Each wheel of a braked trailer runs on a short axle that stands in a swing arm 25.4 mm thick, bored 40.2 mm; 600 a year are needed. Measured outward from the arm's outer face, it carries a plain bush of 50 mm bore from 0.7 to 40.7 mm, on which the brake's backplate rocks 9 degrees. The backplate, bored 45.8 mm, lies between 50.7 and 58.6 mm and must be held endways. A 45 mm shaft seal follows from 63.4 to 71.4 mm, then taper bearings 30207 and 30206, with their back faces at 71.4 and 137.9 mm. A castellated M24 x 1.5 nut with six slots sets their play and is locked by a 4 mm pin at 150.6 mm, under a cap that leaves room to 165 mm. The tyre's load, 5.8 kN standing and three times that on rough roads, acts at 110 mm.

The brief asks for one shaft that locates a rocking brake and two adjustable bearings. All its seats are round and share an axis, so I turn it from S355, which also welds to the arm.

A 40.24 mm spigot is pressed into the arm's bore, and the 49.9 mm journal beside it forms a shoulder against the arm. The spigot is the weakest section. Even without help from the weld it sees 5,800 x 110 / 6,397 = 100 MPa, or about 299 MPa at three times the load, still below yield.

The weld needs both depth and a tight bore. The bush leaves only 0.7 mm outside the arm, so the seam must run round the spigot's inner end, where a plain 1 mm chamfer would make it 1 mm deep. A 40 mm spigot would have 0.2 mm of play in the bore, so the seam would take the moment first: 5,800 x 135 / 1,257 = 623 MPa with the trailer standing. So the chamfer is 8 mm and is filled with weld, and the spigot is 0.04 mm larger than the bore. The deeper seam alone would see 5,800 x 135 / 10,174 = 77 MPa of shear, but 231 MPa at three times the load, and S355 yields in shear at about 205 MPa. The 17.4 mm of spigot beside the chamfer bears on one side of the bore along half its length and on the other side along the rest. Alone it would see 4 x 5,800 x 119 / (40.2 x 17.4²) = 227 MPa, but 680 MPa at three times the load, beyond yield. Together they hold: with two thirds of that load on the seam and one third on the bore, the seam sees 154 MPa and the bore 227 MPa, both below yield.

The journal ends in a step that stops the backplate on one side. A circlip in a 1.85 mm groove holds it on the other, with 0.3 mm of play: 0.2 mm beside the plate and 0.1 mm in the groove.

The bearing seats are 34.99 and 29.99 mm, so the inner rings slide and the nut can set them. The outer seat stops 3 mm short of its ring's back face, so the nut meets the ring first. Two pin holes at right angles, with six slots, lock every 30 degrees: 0.125 mm of play a step.

The part in build123d (millimetres):

```python
"""Stub axle. The standing inner rings slide on: their seats are g6.
z points outward from the wheel's mounting face; the arm's outer face lies at z = -134.6."""

from math import dist, radians, sin, tan
from build123d import *

HEAVY = 7.94
WHEEL_Y = 740
ARM_Y = 580
ARM_T = 25.4
BACKPLATE_Z = -76
BACKPLATE_T = HEAVY
INNER_BEARING, INNER_BEARING_Z, OUTER_BEARING, OUTER_BEARING_Z = (35, 72, 18.25), -63.25, (30, 62, 17.25), -14  # taper rollers 30207 and 30206, back to back
HUB_SEAL, HUB_NUT_Z, HUB_PIN_Z = (45, 72, 8), OUTER_BEARING_Z + OUTER_BEARING[2], 16
SPIGOT_D, WELD_CHAMFER = 40.24, 8  # pressed into the arm's bore of 40.2; the chamfer is filled with weld
PLATE_SEAT = 50
CIRCLIP = (42.5, 52, 1.75)
CIRCLIP_Z = BACKPLATE_Z + 0.2
CUT = Mode.SUBTRACT


def wall(y):
    """x and z; what is drawn here grows toward -y."""
    return Plane.XZ.offset(-y)


def station(x):
    """y and z; what is drawn here grows toward +x."""
    return Plane.YZ.offset(x)


def run_of(points, radii, closed):
    """Lines from point to point, with an arc of the given radius at each corner."""
    stops = []
    for k, (corner, r) in enumerate(zip(points, radii)):
        if not r:
            stops.append([corner])
            continue
        back, ahead = (points[k - 1] - corner).normalized(), (points[(k + 1) % len(points)] - corner).normalized()
        half = radians(back.get_angle(ahead)) / 2
        stops.append([corner + back * (r / tan(half)), corner + (back + ahead).normalized() * (r / sin(half) - r), corner + ahead * (r / tan(half))])
    edges = []
    for here, there in zip(stops, stops[1:] + stops[:1] * closed):
        if len(here) == 3:
            edges.append(Edge.make_three_point_arc(*here))
        if (there[0] - here[-1]).length > 1e-4:
            edges.append(Edge.make_line(here[-1], there[0]))
    return Wire(edges)


def outline(points, plane=Plane.XY):
    """A closed sketch; a third number rounds that corner."""
    if sum(a[0] * b[1] - a[1] * b[0] for a, b in zip(points, [*points[1:], points[0]])) < 0:
        points = points[::-1]
    return plane * Face(run_of([Vector(p[0], p[1]) for p in points], [p[2] if len(p) > 2 else 0 for p in points], True))


def disc(d, plane=Plane.XY, at=(0, 0), bore=0):
    return plane * Pos(*at) * Face(Wire.make_circle(d / 2), [Wire.make_circle(bore / 2)] if bore else [])


def section(points):
    """Half the section of a round piece, as radius and z."""
    return outline(points, Plane.XZ)


def stepped(z, *steps, bore=0):
    """Half the section of a shaft or bush that begins at z; each step is a diameter and the z where it ends."""
    points = [(bore / 2, z)]
    for d, end in steps:
        points += [(d / 2, z), (d / 2, end)]
        z = end
    return section([*points, (bore / 2, z)])


def pierce(d, points, plane=Plane.XY, reach=30):
    extrude([face for point in points for face in disc(d, plane, point[:2]).faces()], reach, both=True, mode=CUT)


def bevel(body, size, *rims):
    """Chamfers the rims about z that are given by diameter and height."""
    circles = body.edges().filter_by(GeomType.CIRCLE)
    chamfer([edge for edge in circles for d, z in rims if abs(2 * edge.radius - d) < 0.01 and dist(edge.arc_center, (0, 0, z)) < 0.01], size)


THREADS = {}  # each piece's threads, in its own coordinates


def thread(piece, male, d, pitch, start, end):
    entry = {"male": male, "d": d, "pitch": pitch, "from": [round(v, 3) for v in start], "to": [round(v, 3) for v in end]}
    threads = THREADS.setdefault(piece, [])
    if all(dist(entry["from"], other["from"]) > 0.1 or other["d"] != d for other in threads):
        threads.append(entry)


arm, collar, neck, tip = ARM_Y - WHEEL_Y, BACKPLATE_Z - BACKPLATE_T, HUB_NUT_Z - 3, HUB_PIN_Z + 6.5
inner, outer = INNER_BEARING[0] - 0.01, OUTER_BEARING[0] - 0.01
with BuildPart() as p:
    revolve(stepped(arm, (SPIGOT_D, arm + ARM_T), (PLATE_SEAT - 0.1, collar), (HUB_SEAL[0], CIRCLIP_Z), (CIRCLIP[0], CIRCLIP_Z + 1.85),
                    (HUB_SEAL[0], INNER_BEARING_Z), (inner, INNER_BEARING_Z + INNER_BEARING[2] + 1), (34, OUTER_BEARING_Z - 2), (outer, neck), (21.7, neck + 3), (24, tip)), Axis.Z)
    bevel(p, WELD_CHAMFER, (SPIGOT_D, arm))
    bevel(p, 1, (HUB_SEAL[0], INNER_BEARING_Z), (outer, neck), (24, tip))
    for plane in (wall(0), station(0)):
        pierce(4, [(0, HUB_PIN_Z)], plane)
    thread("Stub axle", True, 24, 1.5, (0, 0, tip), (0, 0, neck + 3))

result = p.part
```
